- Closes the rod end of a 32 mm air cylinder and guides and seals its piston rod. Datum: the cap's outer face, depths inward.
- Housing: 35 mm bore to a shoulder at 1.8 mm, then a 33 mm seat. A retaining ring bears on the outer face. Air enters from 12.1 mm.
- Piston rod: 12 f8, sliding 20 mm at up to 0.8 m/s.
- Bought parts to hold: bush 12 x 14 x 6 mm; rod seal 12 x 20 x 7 mm with a 15.8 mm neck, its wiper lip 1.5 mm outside the cap; O-ring 30 x 1.5 mm.
- A rubber cushion ring, 4 mm thick, snaps on inside, its back at 11 mm. The piston meets it at 15 mm, and after 1.5 mm of squeeze must land on the cap.
- Load: 804 N outward at 10 bar, plus 0.4 J impacts.
- -5 to 60 °C; 4,000 a year.

Everything here is round and concentric, so the cap is turned from 6061-T6 bar and anodised, with the bush seat masked.

A 34.8 x 1.5 mm flange sits between shoulder and retaining ring with 0.3 mm of play. The 32.95 mm body centres the cap on both sides of the O-ring groove, whose 30.7 mm floor gives 15 to 27% squeeze.

The rod seal sits in a closed 20 mm groove. Air pushes it outward with π/4 × (20² - 12²) × 1 = 201 N at 10 bar, so a 1.5 mm collar backs it. The collar's 16 mm bore passes the seal's neck and lets the seal be folded in.

The bush is pressed in from the inner end, up to a 1 mm wall behind the seal. Round it stands a 20 mm nose with a 19 mm neck, which the cushion snaps behind. The nose ends at 13.5 mm and is the hard stop. So the bush seat is 6.5 mm deep: a 6 mm bush may be 0.25 mm longer, and in a 6 mm seat it would stand out of the nose and take the blow.

The model, in CadQuery:

```python
"""Front cap."""

from math import radians, tan
import cadquery as cq

LEAD, BREAK = 0.5, 0.3  # chamfers that lead into seats and onto shafts
SEAL_LEAD_ANGLE = 30  # cones that a seal passes
FRONT_CAP_L = 13.5
CAP_D = 32.95  # 33 f8
CAP_FLANGE_D = 34.8
CAP_FLANGE_T = 1.5
ORING_GROOVE_D, ORING_GROOVE_W, ORING_LAND = 30.7, 2, 1.2  # 15 to 27% squeeze over all limits
NOSE_D, NOSE_L, NOSE_LEAD, NECK_D, NECK_W = 20, 2.5, 0.7, 19, 1.2  # carries the cushion ring; hard stop in an overload
CAP_BORE = 12.6
ROD_SEAL_D = 20
ROD_SEAL_DEPTH = 6
COLLAR_BORE, COLLAR_T = 16, 1.5  # outer wall of the rod seal's groove: it backs the seal against the air
BUSH_D = 14
BUSH_SEAT_DEPTH = 6.5  # keeps a 6 mm bush, which may be 0.25 longer, below the nose


def lead_length(step):
    """Length of a seal's lead-in cone that narrows by step on the radius."""
    return step / tan(radians(SEAL_LEAD_ANGLE))


def oring_groove_z(cap_length):
    return cap_length - NOSE_L - ORING_LAND - ORING_GROOVE_W


def half_section(points):
    """A sketch through (diameter, z) points, to be revolved about Z."""
    return cq.Workplane("XZ").polyline([(d / 2, z) for d, z in points]).close()


def cap_section(length):
    """Flange, body and cushion nose. The outer face lies at z = 0."""
    shoulder = length - NOSE_L
    groove = oring_groove_z(length)
    return half_section([
        (0, 0), (CAP_FLANGE_D, 0), (CAP_FLANGE_D, CAP_FLANGE_T), (CAP_D, CAP_FLANGE_T),
        (CAP_D, groove), (ORING_GROOVE_D, groove), (ORING_GROOVE_D, groove + ORING_GROOVE_W), (CAP_D, groove + ORING_GROOVE_W),
        (CAP_D, shoulder - BREAK), (CAP_D - 2 * BREAK, shoulder),
        (NECK_D, shoulder), (NECK_D, shoulder + NECK_W), (NOSE_D, shoulder + NECK_W),
        (NOSE_D, length - NOSE_LEAD), (NOSE_D - 2 * NOSE_LEAD, length), (0, length),
    ])


cap = cap_section(FRONT_CAP_L).revolve(360, (0, 0, 0), (0, 1, 0))

# Rod passage and bush seat
cap = (
    cap.faces(">Z").workplane()
    .cboreHole(CAP_BORE, BUSH_D, BUSH_SEAT_DEPTH)
    .faces(">Z").edges(cq.selectors.RadiusNthSelector(0))
    .chamfer(LEAD)
)

# Bore of the collar with its lead-in, and the rod seal's groove behind it
seal_seat = half_section([
    (0, 0), (COLLAR_BORE + 2 * LEAD, 0), (COLLAR_BORE, lead_length(LEAD)), (COLLAR_BORE, COLLAR_T),
    (ROD_SEAL_D, COLLAR_T), (ROD_SEAL_D, ROD_SEAL_DEPTH), (0, ROD_SEAL_DEPTH),
]).revolve(360, (0, 0, 0), (0, 1, 0))

result = cap.cut(seal_seat)
```
